We need a part that carries an ejector's exhaust out of one bore of a gripper body and back into the next. It is also the operator's handhold.

The body has two parallel sockets in one flat face, 35 mm apart between centres. Each is 12.5 mm in diameter and 19.5 mm deep, measured from that face. The first 3 mm of each is opened to 13.4 mm. Behind each socket the air passage is 9 mm wide, and the part must not throttle it.

Someone may pull with 200 N at the outermost point, square to the plane of the two sockets. The air is clean and near atmospheric pressure. The tool works indoors among bare hands. Make 300 a year.

A bent tube meets both needs: a smooth air passage and a round grip. I choose 304 stainless, 12 mm outside with a 1 mm wall. Its 10 mm bore is wider than the 9 mm passages, and 0.25 mm remains all round in the sockets for adhesive.

The centreline radius is 17.5 mm, half the socket spacing, so one half-circle joins the legs. The straight legs are 18 mm long. The bend therefore starts 1.5 mm inside the body's face, within the widened mouth, and the loop stands out only 22 mm.

The sockets grip from 3 mm inside the face, so 200 N at the outer edge has a 25 mm lever. If one leg took it all, the bending stress would be 5,000 N·mm / 87.8 mm³ = 57 MPa, well under yield.

The tube is annealed and bent over a mandrel, which keeps the tight bend round. It is painted black, with the legs left bare for the glue.

CAD program (FreeCAD, mm):

```python
"""Loop. The origin lies midway between the legs, where the bend starts; the legs run toward +Y, and the body's face is at y = -1.5."""

import FreeCAD as App
import Part
from FreeCAD import Vector

AIR_X = 17.5
LOOP_D = 12
LOOP_WALL = 1
LOOP_LEG = 18

start = Vector(AIR_X, 0, 0)
outer = Part.Face(Part.Wire(Part.makeCircle(LOOP_D / 2, start, Vector(0, -1, 0))))
inner = Part.Face(Part.Wire(Part.makeCircle(LOOP_D / 2 - LOOP_WALL, start, Vector(0, -1, 0))))
ring = outer.cut(inner).Faces[0]

bend = ring.revolve(Vector(0, 0, 0), Vector(0, 0, -1), 180)
leg = ring.extrude(Vector(0, LOOP_LEG, 0))
other_leg = leg.translated(Vector(-2 * AIR_X, 0, 0))
loop = bend.multiFuse([leg, other_leg]).removeSplitter()

result = loop
Part.show(result)
```
